Each broad side of a micro servo carries a field for name and ratings.

- The side is flat over about 18.6 x 14.5 mm. A joint between two plastic case pieces crosses it 6.3 mm above the bottom edge.
- The servo is 8.6 mm wide and slides into a tray opening of 8.9 mm, with a field on both sides.
- It must lie flat across the joint and survive handling and damp air.
- Two per servo, 600,000 a year.

Thickness is the tight point: 8.9 - 8.6 leaves 0.15 mm a side. I use PET film 0.1 mm thick with its adhesive, which brings the width to 8.8 mm and still slides in. PET takes up little water, so damp air won't curl it as it would paper.

The outline is a plain rectangle of 15 x 10 mm. It leaves 1.8 mm free at each end of the flat, enough for hand placing. Centred 8.5 mm above the bottom edge, it reaches 5 mm each way, so it has 2.8 mm of hold below the joint and 7.2 mm above.

It is kiss-cut from self-adhesive film on a steel-rule die, and stays on its backing until it is used.

The model, in build123d:

```python
"""Label. The origin is the middle of its adhesive face, 8.5 mm above the servo's bottom edge."""

from build123d import *

LABEL_L = 15
LABEL_H = 10
LABEL_T = 0.1

with BuildPart() as label:
    with BuildSketch():
        Rectangle(LABEL_L, LABEL_H)
    extrude(amount=LABEL_T)

result = label.part
```
